We need the moving half of a clasp that hooks a wallet's grommet: hook and thumb trigger, 150 a year.

Origin at its 2 mm pivot pin, x towards the thumb, y towards the wallet. It works in a slot 6.8 mm wide, open towards +x and +y, with a floor at y = -6.2 that rounds up behind the pivot at a 6.2 mm radius. Opening is 35 degrees clockwise, ending on that floor. Shut, its tip meets a fixed horn along (-4.2, 18.4), (-2.2, 15.6), (-3.4, 12.5); the horn is about 4 mm thick there.

The grommet's bore can be as small as 5 mm, and it must slide from the tip to where it hangs. A snag pulls 200 N along y and must not open the clasp. A thumb may push the trigger with 50 N.

House the return spring: coil 9.6 mm outside, 7.4 inside, 5.1 long, wire 1.1, with a 6 mm leg on the floor and a 4 mm leg that turns with your part.

The grommet hangs 2.9 mm to the thumb side of the pivot, so a straight pull turns the jaw shut. The tip's lower lip also laps under the horn, which takes a share.

It is one lost-wax casting in phosphor bronze, with a reamed 2.15 mm pivot. From tip to seat the hook is 3.8 to 4.3 mm across, to pass the 5 mm bore. Beyond the seat it thickens to 6.2 mm. At 200 N I expect about 135 MPa in its shoulder, which is near yield and needs a pull test.

The drum is 12 mm across and 6.5 mm thick. A pocket from the back takes the coil round a 6.8 mm arbor, with a groove for the moving leg and a window for the fixed one. A heel meets the slot's floor at 35 degrees with its outer edge, 7.5 mm out from the pivot; the rest of it slopes 4.7 degrees clear.

The trigger is 5 mm wide and about 2.3 mm deep where it leaves the hook: 50 N at its tip gives 340 / 4.3, or 80 MPa.

The part in FreeCAD (millimetres):

```python
"""Jaw, shut. Its pivot is at JAW_AT, not at the origin: take (-1.5, 17.3) from x and y here to get the brief's."""

from math import cos, pi, radians, sin
import FreeCAD as App
import Part
from FreeCAD import Vector

EDGE_R = 0.4
PIN_BORE = 2.15
DRUM_D = 12
DRUM_T = 6.5
WEB = 1.2
POCKET_D, ARBOR_D, LUG_D = 9.9, 6.8, 3.6
WIRE = 1.1
COIL_D = 8.5
FIXED_LEG, MOVING_LEG, FIXED_L, MOVING_L = -15, -50, 6, 4  # the legs' directions from the slot's floor, and their lengths
FLOOR = (COIL_D + WIRE) / 2 * cos(radians(FIXED_LEG)) - FIXED_L * sin(radians(FIXED_LEG))
SLOT_R = 0.5
CLEAR = 70  # a cut that runs right out
CUSHION = 4.6, 2.6  # how far a rounded edge reaches in and down
RING = [((-7, 19), (-3, 22), 8.8), ((-8.8, 23.4), (-5.1, 24.9), 7.8), ((-9.6, 28), (-6, 27.7), 4.6), ((-8.2, 31.9), (-5.3, 30), 3.9),
        ((-4.9, 34.4), (-3.3, 31.4), 3.8), ((-1, 35.2), (-0.7, 32.1), 3.8), ((2.7, 35.1), (2.1, 32.3), 4.2), ((6.4, 33.2), (4.1, 30.9), 4.9),
        ((8.6, 29.1), (4.9, 28.1), 6.2), ((9.2, 24.6), (4.3, 24.7), 6.2), ((9.2, 21.2), (2.5, 22), 6.2)]  # the jaw's back is deepened to bear the proof pull
SEAM = (-5.7, 35.7), (-3.7, 32.9), (-4.9, 29.8)  # the jaw's inner lip laps under the horn
HUB_AT, JAW_AT, JAW_TRAVEL = (0, 17), (-1.5, 17.3), 35
HUB_T = 9.6
HEEL_AT = 7.5
TRIGGER_T = 5
UP = Vector(0, 0, 1)


def polar(radius, angle):
    return Vector(radius * cos(radians(angle)), radius * sin(radians(angle)), 0)


def prism(points, bottom, height):
    corners = [Vector(*point) for point in points]
    face = Part.Face(Part.makePolygon([*corners, corners[0]]))
    return face.extrude(UP * height).translated(UP * bottom)


def rims(solid):
    """The edges round the flat ends."""
    return [edge for edge in solid.Edges if edge.BoundBox.ZLength < 0.01]


def tangent_arc(start, direction, end):
    """An arc that leaves start along a unit direction."""
    span = end - start
    chord = span.Length
    toward = span * (1 / chord)
    middle = start + (direction + toward) * (chord / 2 / (1 + direction.dot(toward)))
    return Part.Arc(start, middle, end).toShape()


def drum():
    """With a lug of its full thickness round the spring's moving leg."""
    lug = Part.makeCylinder(LUG_D / 2, DRUM_T, Vector(MOVING_L - 0.2, COIL_D / 2, -DRUM_T / 2))
    lug = lug.makeChamfer(SLOT_R / 2, rims(lug)).rotated(Vector(0, 0, 0), UP, MOVING_LEG)
    body = Part.makeCylinder(DRUM_D / 2, DRUM_T, Vector(0, 0, -DRUM_T / 2))
    return body.makeChamfer(SLOT_R / 2, rims(body)).fuse(lug).removeSplitter()


def spring_room(travel):
    """Open to the back of the drum: the coil's pocket, the moving leg's groove, the fixed leg's window."""
    back = Vector(0, 0, -DRUM_T / 2)
    pocket = Part.makeCylinder(POCKET_D / 2, DRUM_T - WEB, back)
    groove = Part.makeBox(
        MOVING_L + 0.3, WIRE + 0.3, DRUM_T - WEB, back + Vector(0, (COIL_D + WIRE) / 2 - (WIRE + 0.3), 0)
    ).rotated(Vector(0, 0, 0), UP, MOVING_LEG)
    window = prism(
        [(0, 0), *[polar(DRUM_D, FIXED_LEG + angle) for angle in (-85, -35, travel - 25)]],
        -DRUM_T / 2,
        WIRE + 0.35,
    )
    arbor = Part.makeCylinder(ARBOR_D / 2, DRUM_T - WEB, back)
    return pocket.fuse(groove).fuse(window).cut(arbor).removeSplitter()


def cushioned(rows):
    """A flowing bar through sections with rounded edges."""
    sections = []
    for outer, inner, thick in rows:
        outer, inner = Vector(*outer), Vector(*inner)
        span = outer - inner
        inward, down = (min(0.4 * span.Length, reach) for reach in CUSHION)
        x, y = span.Length / 2, thick / 2

        def corner(across, height, quarter):
            ellipse = Part.Ellipse(Vector(across, height, 0), inward, down)
            return ellipse.toShape(quarter * pi / 2, (quarter + 1) * pi / 2)

        def side(start, end):
            return Part.LineSegment(Vector(*start), Vector(*end)).toShape()

        section = Part.Wire([
            corner(x - inward, y - down, 0),
            side((x - inward, y), (inward - x, y)),
            corner(inward - x, y - down, 1),
            side((-x, y - down), (-x, down - y)),
            corner(inward - x, down - y, 2),
            side((inward - x, -y), (x - inward, -y)),
            corner(x - inward, down - y, 3),
            side((x, down - y), (x, y - down)),
        ])
        section.Placement = App.Placement((outer + inner) * 0.5, App.Rotation(span, UP, span.cross(UP), "XYZ"))
        sections.append(section)
    return Part.makeLoft(sections, True, False, False, 8)


def ring_part():
    """The jaw's hook: what is left of the clasp's ring when the horn's side of the seam is cut away."""
    horn_side = prism([*SEAM, (0, HUB_AT[1]), (-CLEAR, 0), (-CLEAR, SEAM[0][1])], -HUB_T, 2 * HUB_T)
    return cushioned(RING).cut(horn_side)


drilled = True

pivot = Vector(*JAW_AT)
heel = polar(FLOOR, JAW_TRAVEL - 90)
root_t = DRUM_T - 0.2
root = prism(
    [heel * 0.9, heel + polar(HEEL_AT, JAW_TRAVEL), (9.6, 5), (6.4, 6.6), (2, 5.4)], -root_t / 2, root_t
).translated(pivot)
root = root.makeChamfer(SLOT_R / 2, rims(root))

under = [Vector(*point) for point in ((6.5, 20.5), (12, 21.2), (16.3, 22.7))]
under_edge = Part.Arc(*under).toShape()
along = under_edge.tangentAt(under_edge.LastParameter)
tip_r = 0.85
tip_end = under[2] + Vector(-2 * tip_r * along.y, 2 * tip_r * along.x, 0)
top_end = Vector(6.5, 23.3, 0)  # deeper at the root, so that the casting bears a thumb
outline = Part.Wire([
    under_edge,
    tangent_arc(under[2], along, tip_end),
    tangent_arc(tip_end, along * -1, top_end),
    Part.LineSegment(top_end, under[0]).toShape(),
])
trigger = Part.Face(outline).extrude(UP * TRIGGER_T).translated(UP * (-TRIGGER_T / 2))
trigger = trigger.makeFillet(EDGE_R, [edge for edge in rims(trigger) if isinstance(edge.Curve, Part.Circle)])

jaw = (
    ring_part()
    .fuse(root)
    .fuse(trigger)
    .fuse(drum().translated(pivot))
    .cut(spring_room(JAW_TRAVEL).translated(pivot))
)
if drilled:
    jaw = jaw.cut(Part.makeCylinder(PIN_BORE / 2, 2 * CLEAR, Vector(*JAW_AT, -CLEAR)))

result = jaw.removeSplitter()
Part.show(result)
```
